Job: the bottom plate of a removable soldering fixture. All positions are from the fixture's middle, across then along.

Below is an aluminium table of 120 x 150 mm with M5 threads 6 mm deep on a 25 mm grid and two 6 mm locating holes at (12.5, ±62.5). Above, on 13 mm spacers of 10 mm diameter, is the nest that holds the boards. Its eight M5 screws come down at (±85, ±120) and (±68, ±143) and reach 10.2 mm into your plate. The nest has access holes for a hex key at (±25, ±50), and takes the same two locating pins.

Neighbouring boxes leave 105 mm on each side of the middle. Soldering irons press on the work with up to 17 N near the ends. The table moves fast and carries 8 kg in all, so weight here is lost to the customer's work. Operators lift the fixture on and off by its ends. We build 400 a year.

Weight and threads decide this plate. Phenolic laminate, 12 mm thick, weighs about 0.85 kg in this outline; aluminium would weigh nearly twice that. The thickness gives the nest's M5 screws their full 10.2 mm of thread.

The outline, 186 x 304 mm, leaves 3 to 4 mm round the outermost spacers. It overhangs the table by 77 mm at each end. There 17 N bends it about 0.02 mm (E 7 GPa, counting only the 126 mm beside the end notch).

Four M5 screws at (±25, ±50) hold it to the table, under the nest's access holes, so the fixture comes off whole. Their heads sink 5.5 mm, which leaves 6.5 mm of laminate under them. The two pin holes are reamed to 5.95 mm, so the pins stay in the fixture and slip into the table.

Everything is milled from sheet: a 60 x 18 mm finger notch in each end, and a 110 x 16 mm notch in each side.

The model, in build123d:

```python
"""Fixture base."""

from functools import cache
from build123d import *

UP = (0, 0, 1)
DOWN = (0, 0, -1)
CUT = Mode.SUBTRACT
PITCH = {3: 0.5, 4: 0.7, 5: 0.8, 6: 1, 8: 1.25}
CLEARANCE = {3: 3.4, 4: 4.5, 5: 5.5, 6: 6.6, 8: 9}
COUNTERBORE = {3: 6, 4: 8, 5: 9.5}
TABLE_GRID = 25
FIXTURE_W = 186
FIXTURE_L = 304
FIXTURE_BASE_T = 12
FIXTURE_SCREWS = [(sx * TABLE_GRID, sy * 2 * TABLE_GRID) for sx in (-1, 1) for sy in (-1, 1)]
SIDE_POSTS = [(sx * 85, sy * 120) for sx in (-1, 1) for sy in (-1, 1)]
POSTS = SIDE_POSTS + [(sx * 68, sy * 143) for sx in (-1, 1) for sy in (-1, 1)]
FIXTURE_DOWELS = [(TABLE_GRID / 2, k * 2.5 * TABLE_GRID) for k in (-1, 1)]


def outline(points, plane=Plane.XY, radius=0):
    """A face with these corners, rounded if a radius is given."""
    face = Face(Wire.make_polygon([plane.from_local_coords(p) for p in points]))
    return face.fillet_2d(radius, face.vertices()) if radius else face


def mirrored(half):
    """The whole of an outline that is symmetric about its second axis."""
    return half + [(-x, y) for x, y in reversed(half)]


def note_holes(piece, kind, size, points, along, depth, **more):
    """Keeps the piece as it was before its first hole, and the list of its holes, for the drilling programs."""
    if not hasattr(piece, "holes"):
        piece.holes, piece.blank = [], piece.part
    piece.holes += [dict(kind=kind, size=size, at=tuple(p), along=tuple(along), depth=depth, **more) for p in points]


def sink(points, along, profile):
    """Takes a body of revolution out at each point; its profile is (radius, depth) corners."""
    tool = Solid.revolve(outline([(0, 0), *profile, (0, profile[-1][1])], Plane.XZ), 360, Axis.Z)
    add([Plane(origin=p, z_dir=along).location * tool for p in points], mode=CUT)


def reamed(piece, d, points, along, depth, through=True):
    note_holes(piece, "ream", round(d, 2), points, along, depth, through=through)
    sink(points, along, [(d / 2, 0), (d / 2, depth)])


def tapped(piece, m, points, along, depth, through=True):
    """A thread at its major diameter; a blind one is drilled three pitches deeper."""
    note_holes(piece, "tap", m, points, along, depth, through=through)
    core = (m - PITCH[m]) / 2
    sink(points, along, [(m / 2, 0), (m / 2, depth)] + ([] if through else [(core, depth), (core, depth + 3 * PITCH[m])]))


def counterbored(piece, m, points, along, depth, seat):
    note_holes(piece, "counterbore", m, points, along, depth, through=True, seat=seat)
    head, hole = COUNTERBORE[m] / 2, CLEARANCE[m] / 2
    sink(points, along, [(head, 0), (head, seat), (hole, seat), (hole, depth)])


HOLES, BLANKS = {}, {}


def finished(piece):
    """The solid of a builder; its holes and its shape before drilling are kept under its id."""
    part = piece.part
    HOLES[id(part)], BLANKS[id(part)] = getattr(piece, "holes", []), getattr(piece, "blank", part)
    return part


def at_z(z, points):
    return [(x, y, z) for x, y in points]


def notched(width, length, end_notch, side_notches):
    """A fixture plate with a finger notch (half width, depth) in each end and notches (from, to, depth) in its sides."""
    x, y = width / 2, length / 2
    side = [p for a, b, deep in side_notches for p in ((x, a), (x - deep, a), (x - deep, b), (x, b))]
    half, deep = end_notch
    return outline(mirrored([(half, deep - y), (half, -y), (x, -y), *side, (x, y), (half, y), (half, y - deep)]), radius=4)


@cache
def make_fixture_base():
    with BuildPart() as p:
        extrude(notched(FIXTURE_W, FIXTURE_L, (30, 18), [(-55, 55, 16)]), FIXTURE_BASE_T, dir=UP)
        tapped(p, 5, at_z(FIXTURE_BASE_T, POSTS), DOWN, FIXTURE_BASE_T)
        counterbored(p, 5, at_z(FIXTURE_BASE_T, FIXTURE_SCREWS), DOWN, FIXTURE_BASE_T, 5.5)
        reamed(p, 5.95, at_z(FIXTURE_BASE_T, FIXTURE_DOWELS), DOWN, FIXTURE_BASE_T)
    return finished(p)


result = make_fixture_base()
```
